We need the end wall of a toy digger's bucket; two of them hold four cross plates of 2.5 mm plywood. Zero is the top plate's leading edge at mid-thickness, x running back along that plate and y away from the bucket's inside.

Tab centres and slopes:
- top: (12.7, 0), 0°, 8 mm wide, with a 1.8 mm slit
- first back: (33.9, -6.7), -40°, 6 mm, plain
- second back: (42.7, -24.0), -87°, 6 mm, plain
- lip: (36.3, -45.7), -122°, 8 mm, with a 1.8 mm slit

All tabs are 2.2 mm long. The lip's teeth start at (30.0, -55.7) and must stand free beyond that. Digging force is 2 N. The kit's screw is 2.3 x 6 mm with a 5 mm collar. Children handle it, so no sharp points and no glue. 40,000 a year.

The four plates set the outline: a D that follows them round at 4.2 mm outside their inner faces. That rim comes from the screw. Its collar reaches 3.75 mm from the inner face, so it stays within the outline, and 1.65 mm of wood remains outside each slot.

The slots are 0.25 mm longer than the tabs and 2.6 mm wide. Only the top and lip are screwed. The two back plates are trapped between the walls, which saves four screws a bucket.

The bends are rounded to 16 mm, and each curve ends before it reaches a slot, so the rim keeps its full width there. The mouth is one straight edge from the top plate to the lip. At the lip the corner is clipped, so the wall ends at the tooth roots and the teeth dig first. The front corner at the top gets a 0.5 mm radius.

Laser-cut 2.5 mm plywood matches the plates and carries 2 N easily.

CAD program (build123d, mm):

```python
"""Bucket side."""

from math import cos, dist, radians, sin
from build123d import *

PLY = 2.5  # basswood model plywood; set to each batch's measured thickness, and the slots follow
SLOT_W = PLY + 0.1
TAB_PLAY = 0.25
SCREW_TAB, PLAIN_TAB = 8, 6
TOP_L, BACK_L, LIP_L = 25.2, 19.8, 30.5
BUCKET_SLOPES = (0, -40, -87, -122)
PLATE_GAP = 0.3
SCREW_TAB_AT = 12.7
BUCKET_RIM, BUCKET_R, BUCKET_HORN, HORN_R = 4.2, 16, 2.5, 0.5
RIM_END, MOUTH_END = (22, BUCKET_RIM), (24.5, -1.2)  # the clipped corner, along and outside the lip


def polar(start, length, angle):
    return start[0] + length * cos(radians(angle)), start[1] + length * sin(radians(angle))


def beside(start, angle, along, across):
    return polar(polar(start, along, angle), across, angle + 90)


PLATE_LENGTHS = (TOP_L, BACK_L, BACK_L, LIP_L)
PLATE_STARTS = [(0, -PLY / 2)]
for length, slope in zip(PLATE_LENGTHS[:-1], BUCKET_SLOPES):
    PLATE_STARTS.append(polar(PLATE_STARTS[-1], length + PLATE_GAP, slope))
PLATE_TABS = [beside(start, slope, along, PLY / 2) for start, slope, along
              in zip(PLATE_STARTS, BUCKET_SLOPES, (SCREW_TAB_AT, BACK_L / 2, BACK_L / 2, SCREW_TAB_AT))]


def corners(sketch, *points):
    """The sketch's vertices at these points."""
    return [min(sketch.vertices(), key=lambda v: dist((v.X, v.Y), at)) for at in points]


bends = [polar(start, BUCKET_RIM / cos(radians(before - after) / 2), (before + after) / 2 + 90)
         for start, before, after in zip(PLATE_STARTS[1:], BUCKET_SLOPES, BUCKET_SLOPES[1:])]
horn = beside(PLATE_STARTS[0], BUCKET_SLOPES[0], -BUCKET_HORN, BUCKET_RIM)
clipped = [beside(PLATE_STARTS[-1], BUCKET_SLOPES[-1], *point) for point in (MOUTH_END, RIM_END)]
with BuildPart() as side:
    with BuildSketch() as outline:
        Polygon(horn, *clipped, *reversed(bends), align=None)
        fillet(corners(outline, *bends), BUCKET_R)
        fillet(corners(outline, horn), HORN_R)
        for at, slope, tab in zip(PLATE_TABS, BUCKET_SLOPES, (SCREW_TAB, PLAIN_TAB, PLAIN_TAB, SCREW_TAB)):
            with Locations(at):
                Rectangle(tab + TAB_PLAY, SLOT_W, rotation=slope, mode=Mode.SUBTRACT)
    extrude(amount=PLY / 2, both=True)

result = side.part
```
